Solder pins hang 1.8 mm above a foil pouch cell in an insect's backpack, and this cover must keep them off the foil and off the cell's tabs. Take the middle of the cell's lower front edge as datum. The cell is 14.8 mm wide and 3.8 high, with top edges rounded to 0.9; its rear face is at 28.6, above a ledge 0.4 high. Two round contacts of 3.4 mm, at 3.5 back and 5 to each side, must stay bare. Two tabs, 3 mm wide and in line with the contacts, rise 1.5 mm up the front face. A module fills the first 5.4 mm. Along each side, over the whole length, stands a folded seam, touching the cell at its foot and leaning out by 17°. Make 20 a year.

Insulation without bulk points to polyester tape, 0.1 mm thick, laser-cut flat and folded on the cell.

The flat top is 26.9 × 13.0 mm, the area between the rounded edges. Two notches, 3.8 mm wide and open to the sides, leave 0.2 mm round each contact, and the tape can be laid after the contacts are soldered.

Four flaps fold over the 0.9 mm edges. The front one reaches the bottom and is 13.6 mm wide, which takes it 0.3 mm past each tab. Held 0.3 mm short of its corners like the others, it would be 12.4 mm wide and leave the outer 0.3 mm of each tab bare, where a pin could touch live metal. No side flap is near enough to bunch up with it. The rear one stops on the 0.4 mm ledge. The side flaps start behind the module and tuck inside the seams, ending 1.2 mm above the cell's underside; below about 0.7 mm the gap there is thinner than the tape. The rear and side flaps stop 0.3 mm short of their corners, so neighbouring flaps do not bunch up.

CAD program (CadQuery, mm):

```python
"""Upper wrap. Over the cell and its module, under the board's pins. Four flaps fold down over the tabs, the rear end and the sides."""

from math import copysign, sqrt
import cadquery as cq

SIDES = {"left": -1, "right": 1}
PAD_Z = 13.5
PAD_T = 0.5
KEEPER_T = 0.3
CUSHION_T = 0.5
FILM_T = 0.1  # the yellow tape in which the cell is wrapped
CELL_X, CELL_Z = 9.0, PAD_Z + PAD_T + KEEPER_T + CUSHION_T + FILM_T
CELL_L, CELL_W, CELL_T, CELL_EDGE = 29.0, 14.8, 3.8, 0.9
TERRACE_L, TERRACE_T = 5.4, 0.4  # the sealed ledge that carries the protection module
CELL_REAR_SEAM = 0.4
CELL_TAB_T = 0.1
CROWN_X, CROWN_W = (CELL_EDGE - CELL_TAB_T, CELL_L - CELL_REAR_SEAM - CELL_EDGE), CELL_W - 2 * CELL_EDGE  # the flat of the upper wrap
FLAP_GAP, FLAP_TUCK, CONTACT_NOTCH = 0.3, 1.2, 3.8  # its rear and side flaps stop short of the corners, and the side ones tuck down to this height inside the seams
FRONT_FLAP_W = 13.6  # 0.3 past each of the cell's tabs, which span 13.0
FLAPS = [  # at, heading, width, drop
    ((CROWN_X[0], 0), 180, FRONT_FLAP_W, CELL_T - CELL_EDGE),
    ((CROWN_X[1], 0), 0, CROWN_W - 2 * FLAP_GAP, CELL_T - CELL_EDGE - TERRACE_T),
    *(((((TERRACE_L + CELL_EDGE + CROWN_X[1]) / 2, side * CROWN_W / 2), side * 90, CROWN_X[1] - TERRACE_L - CELL_EDGE - 2 * FLAP_GAP, CELL_T - CELL_EDGE - FLAP_TUCK)) for side in SIDES.values()),
]
TERMINAL_PITCH = 10.0
TERMINAL_H = 1.0
LAND_T = 0.1
BOARD_GAP = LAND_T + 2 * TERMINAL_H
BOARD_AT = (21.0, 0, CELL_Z + CELL_T + BOARD_GAP)
TERMINAL_X = -8.5  # over the cell's magnets
TERMINAL_Y = (-TERMINAL_PITCH / 2, TERMINAL_PITCH / 2)


def wrap_crown():
    """The upper wrap's flat, notched for the cell's contacts."""
    notches = (
        cq.Workplane("XY", origin=(0, 0, CELL_T))
        .pushPoints([(BOARD_AT[0] + TERMINAL_X - CELL_X, y + copysign(CONTACT_NOTCH / 2, y)) for y in TERMINAL_Y])
        .slot2D(2 * CONTACT_NOTCH, CONTACT_NOTCH, 90)
        .extrude(FILM_T)
    )
    return (
        cq.Workplane("XY", origin=(sum(CROWN_X) / 2, 0, CELL_T))
        .rect(CROWN_X[1] - CROWN_X[0], CROWN_W)
        .extrude(FILM_T)
        .cut(notches)
    )


wrap = wrap_crown()
inner, outer = CELL_EDGE, CELL_EDGE + FILM_T
for at, heading, width, drop in FLAPS:
    wrap = wrap.union(
        cq.Workplane("XZ")
        .moveTo(0, outer)
        .threePointArc((outer * sqrt(0.5), outer * sqrt(0.5)), (outer, 0))
        .lineTo(outer, -drop)
        .lineTo(inner, -drop)
        .lineTo(inner, 0)
        .threePointArc((inner * sqrt(0.5), inner * sqrt(0.5)), (0, inner))
        .close()
        .extrude(width / 2, both=True)
        .rotate((0, 0, 0), (0, 0, 1), heading)
        .translate((*at, CELL_T - CELL_EDGE))
    )

result = wrap
```
